Under the floor of a tracked vehicle, each road-wheel axle crosses the hull from side to side. Screws in the axle's ends clamp the wheels' spacers against the hull's side plates, and something has to keep those plates apart at axle height.

Requirements, measured from the floor's underside and the axle's centre:
- The side plates are 4 mm steel, with inner faces 340 mm apart.
- The floor is 3 mm steel. The beam is stitch-welded to it, and welded to both side plates.
- The axle is 25 mm across, centred 13 mm below the floor, and must slide through lengthwise.
- The clamping force is about 20 kN along the axle. It arrives through a collar 38 mm across on each plate's outer face.
- Nothing may hang more than 32 mm below the floor, to keep ground clearance.
- Mud and water must not stay inside.
- 180 are needed a year.

Without support at axle height, 20 kN acting 13 mm below the floor would put 260 N m into the side plate. Over 100 mm of 4 mm plate that is about 975 MPa, so the plate would fold.

The beam is therefore a channel round the axle, 340 mm long, bent from 2 mm S235 and open toward the floor. It is 36 mm wide and 30 mm high. Its walls stand behind the 38 mm collar and take the force directly. At the drain hole about 163 mm² of steel is left, so the mean stress is 20,000 / 163 = 123 MPa, before any help from the floor. But the force runs 5.7 mm above the channel's own centroid, and the bending from that would bring its upper edges to about 260 MPa, over the 235 MPa at which S235 yields. So the beam needs its welds to the floor: together with a strip of floor as wide as itself, its highest stress is about 96 MPa.

Inside, the axle has 3.5 mm to each wall and 2.5 mm to the web. An 8 mm hole in the middle of the web lets water out.

The model, in CadQuery:

```python
"""Cross beam. A channel between the side plates, which takes the clamping force of an axle's end screws.
x runs along the axle, and z up from the web's underside, so that the floor's underside is at z = 30."""

import cadquery as cq

HULL_X = 174
HULL_SIDE_T = 4
CROSS_W, CROSS_H, CROSS_T = 36, 30, 2  # the cross beams under the floor, one round each road axle
HULL_IN = HULL_X - HULL_SIDE_T
DRAIN_D = 8

# The inside radius of the bends is the sheet's thickness.
inside = (
    cq.Workplane("XY", origin=(0, 0, CROSS_T))
    .box(2 * HULL_IN, CROSS_W - 2 * CROSS_T, CROSS_H - CROSS_T, centered=(True, True, False))
    .edges("|X and <Z")
    .fillet(CROSS_T)
)

result = (
    cq.Workplane("XY")
    .box(2 * HULL_IN, CROSS_W, CROSS_H, centered=(True, True, False))
    .edges("|X and <Z")
    .fillet(2 * CROSS_T)
    .cut(inside)
    .faces("<Z")
    .workplane(origin=(0, 0, 0))
    .hole(DRAIN_D)
)
```
